A worm wheel in the middle of a sealed housing must swing two arms outside it through 65°, slowly, and hold them. Distances are from the housing's middle plane, positive to the right.

- Worm wheel: 12 mm bore, key 4 x 4 x 22 centred at +5. Its M3 set screw sits at +12.5, 116° round from the keyway, and must stop the wheel from wandering.
- Each side: a cap, screwed on from outside over an 18 mm hole in the housing, with a polymer bush, 12 mm bore, at 32–42 and two 12 mm lip seals at 42–52; arm of 304 stainless at 59–69 with a 12 mm bore and a key 4 x 4 x 8 centred at 64. The arm is slit, and an M5 screw 13.5 mm from the shaft's axis clamps it on the shaft.
- Both arms must stand parallel.
- 42 N m from the wheel, half to each arm, and about 600 N across each end.
- Grit and sewage outside the seals.
- 200 a year.

Bushes, seals, wheel and arms all have 12 mm bores, so a plain shaft without shoulders serves them all. It is pushed through housing and wheel from one side with the long key in place, before the caps go on, because that key stands 1.5 mm proud and can't pass a bush. It is 138 mm long, with 1 mm chamfers that spare the seal lips. The edges of the end keyseats could still nick them, so each of these keyseats is filled flush with a plastic dummy key until its cap is on.

420 stainless is hardened, tempered and ground to 11.97 mm, because seals and bushes run straight on it. The three keyseats lie in one line, which sets the arms parallel. A dimple 3.1 mm wide takes the tip of the wheel's set screw, so the screw holds by shape and not by friction alone.

Each half carries 21 N m. Through a keyseat, taken as a 9.5 mm circle, that is 125 MPa in shear. The 600 N acts 27 mm beyond the middle of the bush and gives 96 MPa in bending. The long key presses the shaft with 42 N m / 6 mm / (18 x 2.5 mm²) = 156 MPa.

The short keys have only 4 mm of straight flank. Alone, each would press the shaft with 21 N m / 6 mm / (4 x 2.5 mm²) = 350 MPa, which the hardened steel bears, but the arm, which it enters by 1.5 mm, with 583 MPa, and 304 yields at about 210 MPa. So the clamps must carry most of the torque. With 4 kN in its screw, and the arm flexing about 10 mm behind the axis, a clamp squeezes the shaft with 4 kN x 23.5 / 10 = 9.4 kN and holds 2 x 0.15 x 9.4 kN x 6 mm = 17 N m by friction. That leaves the key 4 N m, or 111 MPa on the arm. The clamp screws are therefore tightened to 4 N m, with shaft and bore free of grease.

CAD program (build123d, mm):

```python
"""Lift shaft."""

from build123d import *

REAR = (1, 0, 0)
SIDES = (-1, 1)
BELOW = (Align.CENTER, Align.CENTER, Align.MAX)
LIFT_ANGLE = 64
WORM_KEY = (4, 22)
WORM_KEY_AT = 5
WORM_SET_AT = 12.5
WORM_DIMPLE = (3.1, 1.5)
SHAFT_D, SHAFT_KEY = 12, (4, 8)
UPPER_Y = 59
UPPER_THICK = 10


def seat(point, way, x_dir=None):
    return Location(Plane(origin=point, z_dir=way, x_dir=x_dir))


def half_section(*corners):
    """Half the section of a turned piece from corners (radius, z); a third number chamfers that corner."""
    points = []
    for before, here, after in zip(corners[-1:] + corners[:-1], corners, corners[1:] + corners[:1]):
        p = Vector(*here[:2])
        points += [p + (Vector(*q[:2]) - p).normalized() * here[2] for q in (before, after)] if len(here) > 2 else [p]
    with BuildSketch(Plane.XZ) as section:
        with BuildLine():
            Polyline(*points, close=True)
        make_face()
    return section.sketch


def drill(points, way, d, depth, lead_in=0.0):
    with Locations(*(seat(p, way) for p in points)):
        Cylinder(d / 2, depth, align=BELOW, mode=Mode.SUBTRACT)
        if lead_in:
            Cone(d / 2, d / 2 + lead_in, lead_in, align=BELOW, mode=Mode.SUBTRACT)


KEY_DEPTH = {3: 1.8, 4: 2.5, 5: 3.0}  # DIN 6885, in the shaft


def key_seat(d, key, z):
    """A keyseat on the -x side of a shaft."""
    with BuildSketch(Plane.YZ.offset(KEY_DEPTH[key[0]] - d / 2)) as slot:
        with Locations((0, z)):
            SlotOverall(key[1] + 0.2, key[0], rotation=90)
    extrude(slot.sketch, amount=-key[0], mode=Mode.SUBTRACT)


DIMPLE_WAY = Vector(REAR).rotate(Axis.Z, -LIFT_ANGLE)

r, end = SHAFT_D / 2 - 0.015, UPPER_Y + UPPER_THICK
with BuildPart() as shaft:
    revolve(half_section((0, -end), (r, -end, 1), (r, end, 1), (0, end)), Axis.Z)
    for s in SIDES:
        key_seat(SHAFT_D, SHAFT_KEY, s * (UPPER_Y + UPPER_THICK / 2))
    key_seat(SHAFT_D, WORM_KEY, WORM_KEY_AT)
    drill([Vector(0, 0, WORM_SET_AT) + DIMPLE_WAY * SHAFT_D / 2], DIMPLE_WAY, *WORM_DIMPLE)  # takes the tip of the worm wheel's set screw

result = shaft.part
```
